- Squeezes the seals at the gas end of a quartz furnace tube. One per furnace, 40 a year.
- Datum: the end face of the metal sleeve round the tube; depths run into the sleeve.
- Sleeve: 192 mm flange with six M5 threads on a 180 mm circle; seal bore 165 mm.
- Tube: 150 mm nominal, 148.5 to 151 mm in practice. It is glass and must not be touched.
- Seals: two silicone O-rings of 5 mm cord with a loose spacer between them. On a nominal tube the first must be pressed back to a depth of 5 mm. Tightening may go 1.8 mm further before the spacer is solid.
- Gas at 0.02 MPa pushes the ring out with 3,700 mm² × 0.02 = 74 N, besides the seals' own push.
- Seals stay below 200 °C; the part stands in room air beside the hot furnace.

The ring works like a gland nut pulled up by screws: a flange outside the sleeve, and a nose that enters it and pushes the first O-ring. I turn it from a 304 ring blank, which needs no paint beside a hot furnace.

The nose is 164.7 mm in diameter, so it slides in the 165 mm bore without letting rubber past. The 152 mm bore keeps 1 mm from a nominal tube and 0.5 mm from the largest.

The nose stands 7 mm proud of the flange. With its tip at a depth of 5 mm, 2 mm stay open between flange and sleeve. That is more than the 1.8 mm of further tightening, so the flange never meets the sleeve before the seals are fully squeezed.

The flange is 192 mm across, like the sleeve's, and 6 mm thick. Six 5.5 mm holes take the M5 screws and spread their pull evenly round the seal.

The model, in CadQuery:

```python
"""Pressure ring.

z = 0 is the flange's outer face, under the screw heads, and the nose points up, into the sleeve.
On a nominal tube the sleeve's end face, the datum of the depths, lies at z = 8.
RING_X and SEAL_X are the places of the ring's two ends, from the furnace's middle.
"""

import cadquery as cq

CLEAR = {3: 3.4, 4: 4.5, 5: 5.5, 6: 6.6, 8: 9, 10: 11}
FLANGE_D = 192
FLANGE_PCD = 180
FLANGE_SCREWS = 6
SLEEVE_BORE = 152
GLAND_D = 165
RING_X = 604
RING_T = 6
SEAL_X = 617

nose = SEAL_X - RING_X
gland = (
    cq.Workplane("XY")
    .circle(FLANGE_D / 2)
    .extrude(RING_T)
    .faces(">Z")
    .workplane()
    .circle((GLAND_D - 0.3) / 2)
    .extrude(nose - RING_T)
    .faces(">Z")
    .workplane()
    .hole(SLEEVE_BORE)
    .faces(">Z")
    .workplane(origin=(0, 0, nose))
    .polarArray(FLANGE_PCD / 2, 90, 360, FLANGE_SCREWS)
    .hole(CLEAR[5])
)

result = gland
```
